A motor of a camera gimbal hangs on this arm, which slides along a rail so that the owner can balance the camera. The datum is the motor's axis and its mounting face. That face is 27 mm across, with a recess 14 mm wide and 2.5 mm deep, a 7 mm clip turning 1.4 mm inside it, and two M2.5 threads 19 mm apart at any angle. The rail's top lies 53 mm from the axis and runs square to the motor's face. Its head is 11 mm wide and 1.5 mm thick, its neck 9 mm wide, and its 18 mm flange lies 5 mm below the top. At its end on the motor's side the rail widens to 18 mm over 7 mm, and the arm should ride partly up that taper. Two M4 screws come through the rail, 2.5 mm to the motor's side of the face and 5.5 mm to the other, and reach 7 mm in. A hard landing bends the arm with 2.1 N m. The owner ties a motor's flat lead, 3.9 mm by 1.3 mm, along the arm. Make 1,000 a year.

Bending decides the section. A 2.5 mm plate alone would give way by 1.6 mm over 50 mm, so a rib brings the arm to 9 mm height: a 4 mm spine over the motor that spreads into a frame around a window. There the section modulus is about 52 mm³, and 2.1 N m gives 40 MPa, low for 6061-T6.

The two motor screws sit 38° off the arm's length, so their countersinks fall between spine and edge. A ring 13.9 mm across and 1.5 mm high centres the motor, and its 8 mm bore clears the clip.

The foot is 15.5 mm deep along the rail, to hold the arm square. Its T-slot has 0.1 mm of play a side, and the mouth flares to 16 mm at the taper's own slope, which lets it ride up. One M4 thread runs right through the foot's 5 mm, the other 10.5 mm deep into the rib.

Milling takes three set-ups: rib side, flat face with foot, and the slot on end.

CAD program (CadQuery, mm):

```python
"""Short arm."""

import math
import cadquery as cq

M4 = 4
M2_5_CLEAR = 2.7
MOTOR_SINK = 5.7
EDGE = 0.5                               # chamfer on the frame
LEAD_IN = 0.3                            # chamfer on seats and spigots
PILOT_PLAY = 0.1                         # of the pilots that centre each motor on its links, on the diameter
BASE_HOLES = (19, 25)                    # two pairs of M2.5, crosswise
CLIP_ROOM_D = 14
ARM_W, ARM_H, ARM_TIP, ARM_TIP_W = 18, 9, 13.5, 7.5
CORNER_R = 2.2                           # inside corners of pockets and waists
WINDOW_FLOOR, CHANNEL_DEPTH = 2, 2.5     # window and cable channel break into each other
PILOT_D, PILOT_BORE, PILOT_H = CLIP_ROOM_D - PILOT_PLAY, 8, 1.5  # ring that enters a motor's base, clear of the E-clip
TAPER = (45, 52)
FLANGE_T, RAIL_W, RAIL_NECK, RAIL_HEAD = 4, 11, 9, 1.5
SHORT_REACH, SHORT_T, SHORT_SHOULDER = 53, 2.5, -9  # reach: from the axis to the rail's top
SHORT_RIB = [(-ARM_TIP, 2), (11, 2), (21.5, 9), (33.5, 9), (43, 5), (51.5, 9)]
SHORT_NOSE, SHORT_EDGE_END = 4.5, (47, 50)  # where the flat face's chamfer runs out
SHORT_WINDOW = [(17, 3.5), (22.5, 7.5), (33, 7.5), (39.5, 4)]
SHORT_CHANNEL, SHORT_CHANNEL_W = (19, 41), 5
FOOT_DROP, FOOT_T, FOOT_FRONT_W, FOOT_BEVEL = 6.5, 5, 10, 4.5
SLIDE_PLAY = 0.1
FOOT_END = SHORT_REACH + ARM_H - FLANGE_T - 2 * SLIDE_PLAY
FOOT_MOUTH_W = 16                        # the T-slot flares, to lead the rail in and to ride up the long arm's taper
FOOT_SCREWS, FOOT_TAP_DEPTH = (-2.5, 5.5), 10.5  # heights of the two M4
BASE_CLOCK = 38                          # the base's holes lie between the rib and the edge


def both_sides(half):
    """The corners of an outline that is symmetric about X."""
    return [(x, -y) for x, y in half] + half[::-1]


def polar(radius, angle):
    return radius * math.cos(math.radians(angle)), radius * math.sin(math.radians(angle))


def pilot():
    """The ring under an arm's flat face that centres a motor's base."""
    return (
        cq.Workplane("XY")
        .circle(PILOT_D / 2)
        .extrude(-PILOT_H)
        .faces("<Z").edges().chamfer(LEAD_IN)
        .faces("<Z").workplane(origin=(0, 0, 0)).hole(PILOT_BORE)
    )


SHORT_HOLES = [polar(side * BASE_HOLES[0] / 2, BASE_CLOCK) for side in (1, -1)]


def short_arm_outline():
    return both_sides([(-ARM_TIP, ARM_TIP_W / 2), (SHORT_SHOULDER, ARM_W / 2), (FOOT_END, ARM_W / 2)])


def short_arm_edge():
    """What the flat face's chamfer follows: the outline, which it leaves short of the foot."""
    start, end = SHORT_EDGE_END
    clear = ARM_W / 2 + 2 * EDGE
    return both_sides([(-ARM_TIP, ARM_TIP_W / 2), (SHORT_SHOULDER, ARM_W / 2), (start, ARM_W / 2), (2 * end - start, clear), (FOOT_END + 2 * EDGE, clear)])


def short_arm_window(height):
    return cq.Workplane("XY").polyline(both_sides(SHORT_WINDOW)).close().extrude(height).edges("|Z").fillet(CORNER_R)


def short_arm_foot():
    front = SHORT_REACH - FOOT_T
    return both_sides([(front, FOOT_FRONT_W / 2), (front + FOOT_BEVEL, ARM_W / 2), (FOOT_END, ARM_W / 2)])


def short_arm_channel():
    return (
        cq.Workplane("XY")
        .center(sum(SHORT_CHANNEL) / 2, 0)
        .slot2D(SHORT_CHANNEL[1] - SHORT_CHANNEL[0] + SHORT_CHANNEL_W, SHORT_CHANNEL_W)
        .extrude(CHANNEL_DEPTH)
    )


def foot_flare():
    """Height and half width of the flare at the mouth and where it meets the neck. Its slope is the long arm's taper."""
    slope, neck = (ARM_W - RAIL_W) / 2 / (TAPER[1] - TAPER[0]), RAIL_NECK / 2 + SLIDE_PLAY
    return [(-FOOT_DROP, FOOT_MOUTH_W / 2), ((FOOT_MOUTH_W / 2 - neck) / slope - FOOT_DROP, neck)]


plate = (
    cq.Workplane("XY")
    .polyline(short_arm_edge()).close()
    .extrude(SHORT_T)
    .faces("<Z").edges().chamfer(EDGE)
    .intersect(cq.Workplane("XY").polyline(short_arm_outline()).close().extrude(SHORT_T))
)

nose = (
    cq.Workplane("XZ")
    .polyline([(-ARM_TIP, ARM_H - SHORT_NOSE), (SHORT_NOSE - ARM_TIP, ARM_H), (-ARM_TIP, ARM_H)]).close()
    .extrude(ARM_W, both=True)
)
rib = (
    cq.Workplane("XY", origin=(0, 0, SHORT_T))
    .polyline(both_sides(SHORT_RIB + [(FOOT_END, ARM_W / 2)])).close()
    .extrude(ARM_H - SHORT_T)
    .edges("|Z")
    .filter(lambda e: round(e.Center().x, 3) in (SHORT_RIB[1][0], SHORT_RIB[4][0]))
    .fillet(CORNER_R)
    .cut(short_arm_window(ARM_H))
    .faces(">Z").edges().chamfer(EDGE)
    .cut(nose)
)

foot = (
    cq.Workplane("XY")
    .polyline(short_arm_foot()).close()
    .extrude(-FOOT_DROP)
    .faces("<Z").edges().chamfer(EDGE)
)

# T-slot for the long arm's rail
head, neck, under = RAIL_W / 2 + SLIDE_PLAY, RAIL_NECK / 2 + SLIDE_PLAY, SHORT_REACH + RAIL_HEAD + SLIDE_PLAY
slot = (
    cq.Workplane("XY")
    .polyline(both_sides([(SHORT_REACH, head), (under, head), (under, neck), (FOOT_END, neck)])).close()
    .extrude(ARM_H, both=True)
)
flare = (
    cq.Workplane("ZY", origin=(SHORT_REACH, 0, 0))
    .polyline(both_sides(foot_flare())).close()
    .extrude(SHORT_REACH - FOOT_END)
)
screws = (
    cq.Workplane("YZ", origin=(SHORT_REACH, 0, 0))
    .pushPoints([(0, z) for z in FOOT_SCREWS])
    .circle(M4 / 2)
    .extrude(-FOOT_TAP_DEPTH)
)

arm = (
    plate.union(rib).union(foot).union(pilot())
    .cut(short_arm_window(SHORT_T).translate((0, 0, WINDOW_FLOOR)))
    .cut(short_arm_channel())
    .cut(slot)
    .cut(flare)
    .cut(screws)
    .copyWorkplane(cq.Workplane("XY", origin=(0, 0, SHORT_T)))
    .pushPoints(SHORT_HOLES)
    .cskHole(M2_5_CLEAR, MOTOR_SINK, 90)
)

result = arm
```
